Design the housing over the cable connector of a pneumatic valve terminal. It stands on an aluminium rail 91.5 mm deep. Take x from the rail's left end, y from its front edge and z from its top.

- A 25-pin D-sub plug faces up at x 23.5, y 36.5, long side along y, with its row of 13 pins on the right (+x). Its flange is 12.55 x 53.04 mm, with locking posts 47.04 mm apart.
- The plug's board covers x 14 to 44, y 8 to 84. It is 1.6 mm thick, with its underside at z 6.6. The flange's upper face is 6.3 mm above the board.
- The board also needs holding at x 33, y 81, beside its link to the rail.
- The rail has M2.5 threads at x 12.8 and 46, y 3.5 and 88.
- A rubber strip 1.1 mm wide and 1 mm thick seals the foot, squeezed to 0.8 mm.
- Screw heads reach x 8.5 on the left; a valve starts at x 51.85.
- Cables are plugged and unplugged by hand.
- IP40, -5 to 50 °C; 20,000 a year.

The plug and its board set the height. The roof's underside must lie at 6.6 + 1.6 + 6.3 = 14.5 mm, and a 1.5 mm roof makes the cover 16 mm high. It runs from x 9.5 to 51.5, which leaves 0.35 mm to the valve.

I chose injection-moulded PA6-GF30, as one moulding can carry the plug, board and screws. The walls are 2 mm just above the foot, with 1.5° of draft outside and 1° inside.

The locking posts clamp the flange under the roof, so a cable pushed on bends the roof down. Two ribs, 5 mm deep, cross it just beyond the flange's ends to stiffen it. They run into the walls and the roof with a radius of 0.4 mm, as pulling cables off could start a crack in a sharp corner. Ribs 1.3 mm thick would stand only 0.33 mm from the flange, which would then ride up on the radius. The ribs are therefore 0.4 mm thinner on the side towards the plug. That leaves them 0.9 mm thick and 0.73 mm from the flange, which lies 0.33 mm clear of the radius; the posts have only 0.13 mm of play each way in their 3.1 mm holes. With 10 mm of roof to each, the two bear a push of 100 N at about 55 MPa, roughly half the strength of moist PA6-GF30. A 6.3 mm boss at x 33, y 81 holds the board at the plug's own height.

Round the inside of the foot runs a step 1.2 mm wide and 0.8 mm deep for the rubber. The rest of the foot stands on the rail, so the squeeze stays at 20% however hard the screws are tightened. The four screw pillars lie outside the seal, and their heads sink below the top.

CAD program (CadQuery, mm):

```python
"""Cover."""

from math import radians, tan
import cadquery as cq

DRAFT = 0.5
SLOPE = tan(radians(DRAFT))
SEAL_SEAT = 0.8
RAIL_W = 91.5
CHANNEL_Y = 75.5
LINK = (33, CHANNEL_Y)
COVER_X, COVER_L, COVER_H, COVER_WALL, COVER_ROOF, COVER_DRAFT = 30.5, 42, 16, 2, 1.5, 1.5
COVER_COVE, COVER_ROOT = 0.8, 0.4  # inside radii under the roof, and at the ribs and the boss
COVER_SCREWS, COVER_SEAT = [(x, y) for x in (12.8, 46) for y in (3.5, RAIL_W - 3.5)], 13.5
DSUB = (23.5, 36.5)
POST_SPAN = 47.04
DSUB_STAND = 6.3
DSUB_SHELL = (8.36, 38.96)
BOARD_SCREW = (LINK[0], 81)


def cored(at, d, depth):
    """A moulded hole with draft, d at its far end."""
    return cq.Solid.makeCone(d / 2 + depth * SLOPE, d / 2, depth, cq.Vector(*at))


def cover_hollow():
    """Outline of the hollow, stepping round the four screw columns."""
    r = 3.8
    (left, front), (right, back) = COVER_SCREWS[0], COVER_SCREWS[-1]
    half = COVER_L / 2 - COVER_WALL
    return (
        cq.Workplane("XY")
        .moveTo(left + r, COVER_WALL)
        .hLineTo(right - r)
        .vLineTo(front)
        .tangentArcPoint((r, r))
        .hLineTo(COVER_X + half)
        .vLineTo(back - r)
        .hLineTo(right)
        .tangentArcPoint((-r, r))
        .vLineTo(RAIL_W - COVER_WALL)
        .hLineTo(left + r)
        .vLineTo(back)
        .tangentArcPoint((-r, -r))
        .hLineTo(COVER_X - half)
        .vLineTo(front + r)
        .hLineTo(left)
        .tangentArcPoint((r, -r))
        .close()
    )


def coved(outline):
    room = outline.extrude(COVER_H - COVER_ROOF, taper=1)
    return room.faces(">Z").edges().fillet(COVER_COVE)


def cover_room():
    """The room under the cover; walls, ribs and boss run into the roof with a radius."""
    roof = COVER_H - COVER_ROOF
    walls = cq.Workplane("XY", origin=(COVER_X, RAIL_W / 2, 0)).rect(
        COVER_L - 2 * COVER_WALL, RAIL_W - 2 * COVER_WALL
    )
    ribs = (
        cq.Workplane("XY", origin=(COVER_X, DSUB[1], roof))
        .workplane(invert=True)
        .rarray(1, 55.4, 1, 2)
        .rect(COVER_L - 3, 0.9)  # ribs that take the push on the plug; their radius clears its flange
        .extrude(5, taper=1)
    )
    boss = (
        cq.Workplane("XY", origin=(*BOARD_SCREW, roof))
        .workplane(invert=True)
        .circle(4.7 / 2)  # boss that holds the plug board beside the link
        .extrude(DSUB_STAND, taper=1)
    )

    def at_rib_root(edge):  # where a rib meets the walls or the roof
        c = edge.Center()
        return (abs(c.x - COVER_X) > 15 or c.z > roof - 0.1) and abs(abs(c.y - DSUB[1]) - 55.4 / 2) < 0.7

    return (
        coved(walls)
        .cut(ribs)
        .edges()
        .filter(at_rib_root)
        .fillet(COVER_ROOT)
        .cut(boss)
        .edges(cq.selectors.NearestToPointSelector((*BOARD_SCREW, roof)))
        .fillet(COVER_ROOT)
        .intersect(coved(cover_hollow()))
    )


def d_shape(grow):
    """The D-shaped opening, its long side towards +x."""
    half = (DSUB_SHELL[1] + 0.9 + 2.4 * grow) / 2
    width = DSUB_SHELL[0] + 2 * grow
    short = half - width / tan(radians(80))
    return (
        cq.Workplane("XY", origin=(*DSUB, COVER_SEAT))
        .polyline([(width / 2, -half), (width / 2, half), (-width / 2, short), (-width / 2, -short)])
        .close()
        .extrude(COVER_H)
        .edges("|Z")
        .fillet(2.4 + grow)
    )


cover = (
    cq.Workplane("XY", origin=(COVER_X, RAIL_W / 2, 0))
    .placeSketch(cq.Sketch().rect(COVER_L, RAIL_W).vertices().fillet(1))
    .extrude(COVER_H, taper=COVER_DRAFT)
    .faces(">Z")
    .edges()
    .fillet(0.4)
    .cut(cover_room())
    .cut(cover_hollow().offset2D(1.2).extrude(SEAL_SEAT))
    .cut(cored((*BOARD_SCREW, COVER_H - COVER_ROOF - DSUB_STAND), 1.7, DSUB_STAND))
)

seat = cq.Workplane("XY", origin=(0, 0, COVER_SEAT))
outer = [(x, y + (3 if y > RAIL_W / 2 else -3)) for x, y in COVER_SCREWS]
corner_seats = (
    seat.pushPoints([(x - 3, y) for x, y in outer if x < COVER_X])
    .rect(12, 12)
    .extrude(COVER_H)
    .edges("|Z")
    .fillet(3)
)
slot_seats = (
    cq.Workplane("XY", origin=(0, 0, COVER_SEAT))
    .pushPoints([p for p in COVER_SCREWS if p[0] > COVER_X])
    .circle(3.1)
    .extrude(COVER_H)
    .pushPoints([p for p in outer if p[0] > COVER_X])
    .rect(3.6, 6)
    .extrude(COVER_H)
)
cover = cover.cut(corner_seats).cut(slot_seats).cut(d_shape(1))

for x, y in COVER_SCREWS:
    cover = cover.cut(cored((x, y, 0), 2.8, COVER_SEAT))

posts = (
    cq.Workplane("XY", origin=(*DSUB, 0))
    .rarray(1, POST_SPAN, 1, 2)
    .circle(3.1 / 2)
    .extrude(COVER_H)
)
result = cover.cut(posts)
```
